- Job: clamps a steel hub into an aluminium centrifuge rotor from below, with 5 kN at 20 N m. Datum: the aluminium face it presses on.
- Hub: M20 × 1 male thread reaching 3.5 mm below the datum, the first 2.8 mm of it full.
- Recess around it: 32 mm across and 4 mm deep, with a 0.4 mm radius in its corner. The rotor stands on a bench, so nothing may reach below the recess.
- The finished rotor is balanced by drilling small amounts out of this part.
- Spins at 15,000 rpm; sees steam at 121 °C and 70% ethanol.
- 1,500 a year.

The recess leaves no room for a socket round a hexagon, so the nut is round, with four 2.5 mm holes on a 25 mm circle for a pin spanner. At 20 N m each pin carries 20 / (4 × 0.0125) = 400 N.

It is 30 mm across, which clears the corner radius and spreads 5 kN over about 336 mm², or 15 MPa on the aluminium. At 3.5 mm thick it uses the whole thread and stays 0.5 mm off the bench.

Taking half the thread cylinder as metal, shear is 5,000 / (π × 20 × 2.8 / 2) = 57 MPa, which stainless 304 bears. It also resists steam without a coating, so balance drilling exposes nothing that rusts.

Turned from hollow bar, it gets its clamping face and thread in one chucking, so it presses squarely.

The part in OpenSCAD (millimetres):

```openscad
// Hub nut. z = 0 is its lower face; the face at z = NUT_T presses on the aluminium.
// COUNTERBORE_Z and HUB_Z are heights above the rotor's underside.

$fn = 96;

EDGE = 0.4;  // edge break
HUB_BORE = 20;
COUNTERBORE_Z = 4;
HUB_Z = 0.5;  // its end stays clear of the bench
NUT_D = 30;
PIN_HOLES = 4;  // for a pin spanner
PIN_HOLE_D = 2.5;
PIN_CIRCLE = 25;
NUT_T = COUNTERBORE_Z - HUB_Z;
eps = 0.01;

// A disc with both rims chamfered.
module chamfered_disc(d, h, c) {
    rotate_extrude()
        polygon([
            [0, 0],
            [d / 2 - c, 0],
            [d / 2, c],
            [d / 2, h - c],
            [d / 2 - c, h],
            [0, h]
        ]);
}

module through_hole(d) {
    translate([0, 0, -eps])
        cylinder(d = d, h = NUT_T + 2 * eps);
}

difference() {
    chamfered_disc(NUT_D, NUT_T, EDGE);
    through_hole(HUB_BORE);
    for (i = [0 : PIN_HOLES - 1])
        rotate([0, 0, i * 360 / PIN_HOLES])
            translate([PIN_CIRCLE / 2, 0, 0])
                through_hole(PIN_HOLE_D);
}
```
